Compressed air enters a nylon gripper body through a bought hose fitting. This part gives that fitting a sound thread and sealing face in the plastic. Depths are from the body's outer face.

- Body: a hole 18.4 mm across for 7 mm, then reamed to 18.0 mm from 7.6 to 12 mm. The printed surface before the reamed part isn't airtight.
- Hose fitting: G1/4, 8 mm of thread, with a flat sealing washer 13.3 × 17.8 mm under its head.
- The face round the hole is about 23 mm wide.
- Pressure: 4.5 bar, at times 6; the part must neither leak nor push out.
- The fitting may be changed; this part stays in for good.
- 250 a year.

Holding and sealing are two jobs, and I keep them apart. The first 7 mm of the sleeve are bonded into the wider hole. Behind the bond, a groove carries an O-ring in the reamed seat, so a pore in the glue can't leak.

At 6 bar the thrust on the 18 mm seat is 254 mm² × 0.6 MPa = 153 N. Over π × 17.8 × 7 = 391 mm² of bond that is 0.4 MPa.

The spanner loads the bond harder than the air does, as the round flange can't be held while the fitting is changed. At 5 N m the shear is 5000 / (391 × 8.9) = 1.4 MPa. Epoxy on nylon may hold only a few MPa, so 5 N m is the limit for the fitting, and the assembly sheet must say so. It still presses the washer with about 5000 / (0.2 × 13.16) = 1900 N, ample for 6 bar.

The bush is turned from aluminium and anodised, which gives the epoxy a good grip. It is 17.8 mm across and 11.5 mm deep. The groove's root is 15.6 mm, which leaves 1.2 mm of wall over the G1/4 thread. A flange of 20 × 1.5 mm stops the bush on the body. Its outer face, turned flat in the second chucking, takes the sealing washer.

The part in FreeCAD (millimetres):

```python
"""Inlet bush."""

import FreeCAD as App
import Part
from FreeCAD import Vector

G14 = (13.16, 1.337)  # G1/4, ISO 228
INLET_SEAT_D, INLET_BOND, INLET_BUSH_LENGTH, INLET_FLANGE = 18, 7, 11.5, (20, 1.5)
CORD = 1.5
GROOVE = 2.15
GROOVE_DEPTH = 0.8 * CORD  # from the seat's wall: 20% squeeze


def turned(corners):
    """A solid of revolution about z. A corner is (radius, z)."""
    points = [Vector(x, 0, z) for x, z in corners]
    section = Part.Face(Part.makePolygon(points + points[:1]))
    return section.revolve(Vector(0, 0, 0), Vector(0, 0, 1), 360)


def grooved(r, seat, start):
    """Corners of an O-ring groove, ISO 3601-2, in a diameter that slides into seat."""
    root = seat / 2 - GROOVE_DEPTH
    return [(r, start), (root, start), (root, start + GROOVE), (r, start + GROOVE)]


INLET_BUSH_R, INLET_GROOVE = INLET_SEAT_D / 2 - 0.1, -INLET_BOND - 1 - GROOVE
INLET_BUSH_OUTSIDE = [(INLET_BUSH_R - 0.4, -INLET_BUSH_LENGTH), (INLET_BUSH_R, 0.7 - INLET_BUSH_LENGTH), *grooved(INLET_BUSH_R, INLET_SEAT_D, INLET_GROOVE),
                      (INLET_BUSH_R, 0), (INLET_FLANGE[0] / 2, 0), (INLET_FLANGE[0] / 2, INLET_FLANGE[1])]

r = G14[0] / 2
bush = turned(INLET_BUSH_OUTSIDE + [(r + 0.2, INLET_FLANGE[1]), (r, INLET_FLANGE[1] - 0.2), (r, -INLET_BUSH_LENGTH)])

result = bush
Part.show(result)
```
